An electrician tightens this screw to clamp a supply or load wire in a 230 V breaker. There are four in each unit, 2,000,000 a year.

Distances run forward from the front face of the copper plate on which the screw's end bears.

- The screw turns in place and drives a clamp tapped M4 x 0.7. The clamp's thread occupies 0.3 to 2.4 mm when open and 6.2 to 8.3 mm when closed.
- Plastic seats, from 8.4 to 9.5 mm, can take the push of the screwdriver.
- A collar at 12.5 mm, with a 6 mm hole for the driver, must keep the screw in the case.
- The pocket is 7.3 mm across.
- Tightening torque is 1.2 Nm with a No. 2 cross bit.
- The head is live and must stay at least 3 mm behind the front surface, which is at 15.6 mm.

At this number the screw is cold-headed, and its thread is rolled. The shank is 9.6 mm long: the closed clamp reaches 8.3 mm, and the plastic seats fill most of what remains below the head.

The head is 6.5 mm across, so it cannot leave through the 6 mm driver hole. It is 2.8 mm high, which puts its top at 12.4 mm, just under the collar and 3.2 mm below the front surface.

1.2 Nm on M4 gives a thrust of about 1.2 / (0.2 x 0.004) = 1,500 N. On the 3.14 mm thread core that is 194 MPa, with 16 x 1,200 / (π x 3.14³) = 197 MPa in torsion. Together they make about 390 MPa. I use 23MnB4 hardened to class 8.8, which yields at 640 MPa, and zinc-plate it.

The cross recess is 2 mm deep for the No. 2 bit, and a 1 mm slot also crosses the head. A 0.5 mm cone at the tip starts the thread in the clamp.

The model, in FreeCAD:

```python
"""Terminal screw."""

import math

import FreeCAD as App
import Part
from FreeCAD import Vector

THREAD = 4
SHANK = 9.6
HEAD_D = 6.5
HEAD_H = 2.8
CROSS, CROSS_CONE = (4.4, 1, 2), (3.4, 2)  # for an ISO 4757 no. 2 bit: length, width and depth of the wings; the core at top and floor
HEAD_R = 0.8


def cross_recess(z0, z1):
    length, width = CROSS[:2]
    return [
        Part.makeBox(length, width, z1 - z0, Vector(-length / 2, -width / 2, z0)),
        Part.makeBox(width, length, z1 - z0, Vector(-width / 2, -length / 2, z0)),
    ]


top = SHANK + HEAD_H
floor = top - CROSS[2]

# half section, from the tip up to the rounded head and back down the recess core
outer = Part.makePolygon([
    Vector(0, 0, 0),
    Vector(1.5, 0, 0),
    Vector(THREAD / 2, 0, 0.5),
    Vector(THREAD / 2, 0, SHANK),
    Vector(HEAD_D / 2, 0, SHANK),
    Vector(HEAD_D / 2, 0, top - HEAD_R),
])
bend = HEAD_R * (1 - math.sqrt(0.5))
rounding = Part.Arc(
    Vector(HEAD_D / 2, 0, top - HEAD_R),
    Vector(HEAD_D / 2 - bend, 0, top - bend),
    Vector(HEAD_D / 2 - HEAD_R, 0, top),
).toShape()
recess_core = Part.makePolygon([
    Vector(HEAD_D / 2 - HEAD_R, 0, top),
    Vector(CROSS_CONE[0] / 2, 0, top),
    Vector(CROSS_CONE[1] / 2, 0, floor),
    Vector(0, 0, floor),
    Vector(0, 0, 0),
])
profile = Part.Face(Part.Wire(outer.Edges + [rounding] + recess_core.Edges))
part = profile.revolve(Vector(0, 0, 0), Vector(0, 0, 1), 360)

for wing in cross_recess(floor, top):  # the wings end square
    part = part.cut(wing)
slot = Part.makeBox(2 * HEAD_D, CROSS[1], 2 * CROSS[1], Vector(-HEAD_D, -CROSS[1] / 2, top - CROSS[1]))
part = part.cut(slot)

result = part.removeSplitter()
Part.show(result)
```
